Thirty wafer coaters a year each need a vacuum chamber that holds 0.67 Pa, its walls at 150 °C round a 210 mm stage at 400 °C. In mm from the rim's centre (x right, y rear, z up), a 310 square lid presses 3.53 O-rings along squares of 256 and 290, corners 14; the floor at z -40 takes stage posts (M4, radius 52, 30°/150°/270°) and injector (M4, (±92,-113)); below are tubes of 6.35 at (0,-113) and (-136.5,0) and 28 at (0,106), fittings of 10 at (4,0) and 8 at (-20,0). At z -31 are M6 feet at (±142,±100) round a 262 deck opening and 6.6 square heaters on a 263 square; at z -52 lagging (M4, (±85,±85)), sensor (M6, (88,0)) and cut-out (M4, (55,55)); on its sides M6 struts at (±155,141,-17), front clamps and a hinge pulling 2.3 kN (M5, (±8,155,-12), dowel 5 at z -22).

Thirty a year suits milling from 304 plate; a casting would need a pattern and could be porous under vacuum.

The cavity, 240 mm square and 40 mm deep, leaves 15 mm round the stage. Its 12 mm corner radius admits a stout cutter. On the 12 mm floor, air pressure gives about 0.287 x 0.1 MPa x 240² / 12² = 11.5 MPa away from the holes.

The lapped rim is 35 mm wide and holds both seals. Grooves 2.7 mm deep let the rings stand 0.83 mm proud until clamps and vacuum draw the lid on to the metal. Their dovetail keeps the rings in when the lid lifts.

Below the rim the body narrows to 256 mm and passes the deck with 3 mm all round. The ledge this leaves takes the feet, and the heaters are pressed into grooves there, close to the wall.

Floor threads are blind, so no screw opens a leak. The small tubes and fittings sit in through holes and are welded from the vacuum side, which leaves no crevice there; the outlet has a socket 8 mm deep.

CAD program (CadQuery, mm):

```python
"""Chamber."""

import math
import cadquery as cq

RIGHT = (1, 0, 0)
FRONT = (0, -1, 0)
UP = (0, 0, 1)
DOWN = (0, 0, -1)
SIDES = (-1, 1)
PITCH = {3: 0.5, 4: 0.7, 5: 0.8, 6: 1, 8: 1.25}
LONG_THREAD = 12
PLATE_THREAD = 10.5
FLOOR_THREAD = 6.5
DRILL_POINT = 118
WELD_PLAY = 0.1
CHAMBER = 310
CHAMBER_R = 3
RIM_H = 31
CAVITY, CAVITY_R = 240, 12
CAVITY_H = 40
BOSS = 256
BOSS_R = 16
BODY_H = 52
SEALS = (256, 290)
SEAL_R = 14
GROOVE_W = 6.1
GROOVE_H = 2.7
DOVETAIL, DOVETAIL_MOUTH, DOVETAIL_ENTRY = 30, 3.2, 6.5
GUARD_X = -136.5
FOOT_PITCH = (284, 200)
INLET_Y = -113
OUTLET_PORT_Y = 106
PORT_SOCKET = 8
WALL_HEATER_X = 131.5
WALL_HEATER_R = 19.5
WALL_HEATER_W = 6.6
WALL_HEATER_END = 12
WALL_SENSOR_X = 88
WALL_GROOVE = WALL_HEATER_W - 0.04  # the heaters are pressed in
LAGGING_SCREWS = 170
CUTOUT_AT = (55, 55)
POST_CIRCLE = 104
COIL_STEM = 6
COIL_X, PROBE_X, PROBE_D = 4, -20, 3
SHEATHS = {COIL_STEM: COIL_X, PROBE_D: PROBE_X}
INJECTOR_SCREWS = 184
FEEDS = {COIL_STEM: (10, 7.5, 12), PROBE_D: (8, 5, 10)}  # by sheath: thread, mouth of the cone, hexagon
HINGE_Z = -10
HINGE_SCREWS = 16
HINGE_SCREW_Z = -2
DOWEL_D = 5
DOWEL_HOLE = 7
BASE_DOWEL_Z = -12
STRUT_FOOT_Y = 141
STRUT_FOOT_Z = -17
GAS_HOLE = 6.4
KF = {16: (30, 17.2, 20, 16), 25: (40, 26.2, 28, 24), 50: (75, 52.2, 57, 50)}  # flange, recess, tube, bore


def corners(across, along):
    return [(i * across / 2, j * along / 2) for i in SIDES for j in SIDES]


def drill(d, start, way, depth):
    return cq.Workplane(cq.Plane(origin=start, normal=way)).circle(d / 2).extrude(depth)


def pierce(d, places, reach=100):
    """Holes right through, along z."""
    return cq.Workplane("XY").pushPoints(places).circle(d / 2).extrude(reach, both=True)


def turned(points, start, way):
    """A profile of (radius, depth) points, revolved about the way of the drill."""
    across = cq.Vector(*(RIGHT if way[2] else UP))
    plane = cq.Plane(origin=start, xDir=across, normal=across.cross(cq.Vector(*way)))
    return cq.Workplane(plane).polyline(points).close().revolve(360, (0, 0), (0, 1))


def point_h(d):
    return d / 2 / math.tan(math.radians(DRILL_POINT / 2))


def blind(d, start, way, depth):
    """A drilled hole that ends in the drill's point."""
    return turned([(0, 0), (d / 2, 0), (d / 2, depth), (0, depth + point_h(d))], start, way)


def tap(d, start, way, depth):
    """A blind metric thread, with its core hole two pitches deeper."""
    core = round(d - PITCH[d], 1)
    end = depth + 2 * PITCH[d]
    return turned(
        [(0, 0), (d / 2, 0), (d / 2, depth), (core / 2, depth), (core / 2, end), (0, end + point_h(core))],
        start,
        way,
    )


def slab(size, r, zs, taper=0):
    outline = cq.Sketch().rect(size, size).vertices().fillet(r)
    return cq.Workplane("XY", origin=(0, 0, zs[0])).placeSketch(outline).extrude(zs[1] - zs[0], taper=taper)


def square_groove(size, r, width, zs, taper=0):
    outer = slab(size + width, r + width / 2, zs, taper)
    return outer.cut(slab(size - width, r - width / 2, zs, -taper))


def wall_track(width):
    """A wall heater's way round the front half of the boss."""
    o = WALL_HEATER_X + width / 2
    i = WALL_HEATER_X - width / 2
    c = WALL_HEATER_X - WALL_HEATER_R
    end = WALL_HEATER_END
    return (
        cq.Workplane("XY", origin=(0, 0, -RIM_H))
        .moveTo(-o, -end)
        .lineTo(-o, -c)
        .tangentArcPoint((-c, -o), relative=False)
        .lineTo(c, -o)
        .tangentArcPoint((o, -c), relative=False)
        .lineTo(o, -end)
        .tangentArcPoint((i, -end), relative=False)
        .lineTo(i, -c)
        .tangentArcPoint((c, -i), relative=False)
        .lineTo(-c, -i)
        .tangentArcPoint((-i, -c), relative=False)
        .lineTo(-i, -end)
        .tangentArcPoint((-o, -end), relative=False)
        .close()
        .extrude(WALL_HEATER_W)
    )


STAGE_POSTS = [
    (POST_CIRCLE / 2 * math.cos(math.radians(angle)), POST_CIRCLE / 2 * math.sin(math.radians(angle)))
    for angle in (30, 150, 270)
]

part = (
    slab(CHAMBER, CHAMBER_R, (-RIM_H, 0))
    .union(slab(BOSS, BOSS_R, (-BODY_H, -RIM_H)))
    .cut(slab(CAVITY, CAVITY_R, (-CAVITY_H, 0)))
)

# Dovetail grooves keep the O-rings in when the lid lifts
for size in SEALS:
    part = (
        part.cut(square_groove(size, SEAL_R, GROOVE_W, (-GROOVE_H, 0), DOVETAIL))
        .cut(square_groove(size, SEAL_R, DOVETAIL_MOUTH, (-GROOVE_H, 0)))
        .cut(drill(DOVETAIL_ENTRY, (0, size / 2, 0), DOWN, GROOVE_H))
    )

# The stubs of the inlet and of the line that pumps the gap between the O-rings are welded from the vacuum side
part = part.cut(pierce(GAS_HOLE, [(0, INLET_Y), (GUARD_X, 0)]))

# The outlet, with its weld socket
part = part.cut(pierce(KF[25][3], [(0, OUTLET_PORT_Y)]))
part = part.cut(drill(KF[25][2] + WELD_PLAY, (0, OUTLET_PORT_Y, -BODY_H), UP, PORT_SOCKET))

# The feedthroughs of heater and thermocouple are welded from the vacuum side
for sheath, x in SHEATHS.items():
    part = part.cut(pierce(FEEDS[sheath][0] + WELD_PLAY, [(x, 0)]))

# The wall heaters lie under the rim, all round
for turn in (0, 180):
    part = part.cut(wall_track(WALL_GROOVE).rotate((0, 0, 0), (0, 0, 1), turn))

for side in SIDES:
    part = (
        part.cut(tap(4, (side * INJECTOR_SCREWS / 2, INLET_Y, -CAVITY_H), DOWN, FLOOR_THREAD))
        .cut(tap(5, (side * HINGE_SCREWS / 2, CHAMBER / 2, HINGE_Z + HINGE_SCREW_Z), FRONT, LONG_THREAD))
        .cut(tap(6, (side * CHAMBER / 2, STRUT_FOOT_Y, STRUT_FOOT_Z), (-side, 0, 0), LONG_THREAD))
    )
for x, y in STAGE_POSTS:
    part = part.cut(tap(4, (x, y, -CAVITY_H), DOWN, FLOOR_THREAD))
for x, y in corners(LAGGING_SCREWS, LAGGING_SCREWS):
    part = part.cut(tap(4, (x, y, -BODY_H), UP, FLOOR_THREAD))
for x, y in corners(*FOOT_PITCH):
    part = part.cut(tap(6, (x, y, -RIM_H), UP, PLATE_THREAD))
part = part.cut(tap(6, (WALL_SENSOR_X, 0, -BODY_H), UP, FLOOR_THREAD))
part = part.cut(tap(4, (*CUTOUT_AT, -BODY_H), UP, FLOOR_THREAD))
part = part.cut(blind(DOWEL_D, (0, CHAMBER / 2, HINGE_Z + BASE_DOWEL_Z), FRONT, DOWEL_HOLE))

result = part
```
